A robot cell needs a flat top on which raw billets stand and slide. 150 are made a year.

Datum: the cabinet's centre in plan, x to the right, y to the rear, and the top of its frame rails.

- The cabinet is 900 by 1,100 with corners cut 56 at 45°; the top should cover it.
- The rear right corner must stay free for the arm's seat, from y = 253 and, at rail height, from x = 186.5. The seat's edge there leans 30° away from the top as it rises. An upright plate ends at y = 251.
- M6 threads in the rails: x = −428 at y = −400, 0, 400; x = 428 at y = −400, 170; y = 528 at x = −300, 100.
- Crosswise rails at y = −460, −116 and 228.
- Nothing may stand above the surface, which lies at most 10 above the rails.
- Load: 16 billets, 21 kg together, or a person leaning with 1,000 N.
- Coolant, chips, bare hands at the edges.

Billets slide and the gripper comes close to the surface, so the screws must be sunk. An M6 countersunk head needs about 3.4 mm of depth, more than a 3 mm sheet has. A 6 mm plate holds it with metal to spare.

The same thickness carries a leaning person. Between rails 344 mm apart, 1,000 N gives about 42 MPa in a strip as wide as the span, well within S235. No ribs or folds are needed, and the underside stays flat on the rails.

The outline is laser cut in one piece, with its clipped corners rounded 8 mm and one corner cut out from x = 186 and y = 251. That leaves 2 mm along the seat's side. At its leaning edge the gap is half a millimetre below and 4 mm at the surface. Seven holes are then drilled and countersunk. They leave the screws only 0.3 mm of play, and a welded frame can be out by 1 mm or more: with threads made before welding, screws could miss them or stand proud. The frame's designer is therefore asked to have the rails drilled for their threads after welding, within 0.2 mm, through a template with the table's cut-out and seven holes, set to the table's gaps from the seat. The table's own holes are drilled through the same template. A head that sits off centre rises by as much, so the countersinks are 0.3 mm deeper than the head needs, 3.7 mm in all: it stays flush even when all the play is used.

The plate weighs about 43 kg and is too large to tumble, so the edges round its top and underside are broken 0.3 mm by hand. Powder coating follows, against coolant.

Two upright corners would be square and sharp, where the cut-out meets the outline: at x = 450, y = 251 and at x = 186, y = 550. The first stands free above the sloping seat, where a hand can strike it, and the edge break leaves upright edges as they are. Both are therefore rounded 3 mm in the laser cut.

CAD program (CadQuery, mm):

```python
"""Table. z = 0 is the floor; the top of the frame rails, the brief's datum, is at z = 894."""

import cadquery as cq

CLEARANCE = {2.5: 2.9, 3: 3.4, 4: 4.5, 5: 5.5, 6: 6.6, 8: 9, 10: 11}
SUNK_HEAD = 2.24  # ISO 10642, in diameters
EDGE_BREAK = 0.3  # on the cut edges that a hand meets
WIDTH, LENGTH, HEIGHT, CLIP = 900, 1100, 900, 56
TABLE_T = 6
PANEL_T = 2
TUBE = 40
NOTCH_AT = (186, 251)
NOTCH_ROUND = 3  # on the two outer corners of the cut-out, which a hand can strike
HALF_W, HALF_L = WIDTH / 2, LENGTH / 2
FRAME_TOP = HEIGHT - TABLE_T
RAIL_X = HALF_W - PANEL_T - TUBE / 2
RAIL_Y = HALF_L - PANEL_T - TUBE / 2

TABLE_SCREWS = {"Left rail": (-400, 0, 400), "Right rail": (-400, 170), "Rear rail": (-300, 100)}
TABLE_HOLES = ([(-RAIL_X, y) for y in TABLE_SCREWS["Left rail"]] + [(RAIL_X, y) for y in TABLE_SCREWS["Right rail"]]
               + [(x, RAIL_Y) for x in TABLE_SCREWS["Rear rail"]])


def table_blank():
    """The cabinet's outline, with its clipped corners, less the notch."""
    table = (
        cq.Workplane("XY", origin=(0, 0, FRAME_TOP))
        .rect(WIDTH, LENGTH)
        .extrude(TABLE_T)
        .edges("|Z").chamfer(CLIP)
        .edges("|Z").fillet(8)
    )
    notch = cq.Workplane("XY", origin=(*NOTCH_AT, FRAME_TOP)).box(
        HALF_W - NOTCH_AT[0], HALF_L - NOTCH_AT[1], TABLE_T, centered=False
    )
    middle = FRAME_TOP + TABLE_T / 2
    outer = (cq.selectors.NearestToPointSelector((HALF_W, NOTCH_AT[1], middle))
             + cq.selectors.NearestToPointSelector((NOTCH_AT[0], HALF_L, middle)))
    return table.cut(notch).edges(outer).fillet(NOTCH_ROUND)


result = (
    table_blank()
    .faces("|Z").edges().chamfer(EDGE_BREAK)
    .faces(">Z").workplane(origin=(0, 0, HEIGHT))
    .pushPoints(TABLE_HOLES)
    .cskHole(CLEARANCE[6], 6 * SUNK_HEAD + 0.6, 90)  # 0.3 deeper, so that a head off centre by all its play stays flush
)
```
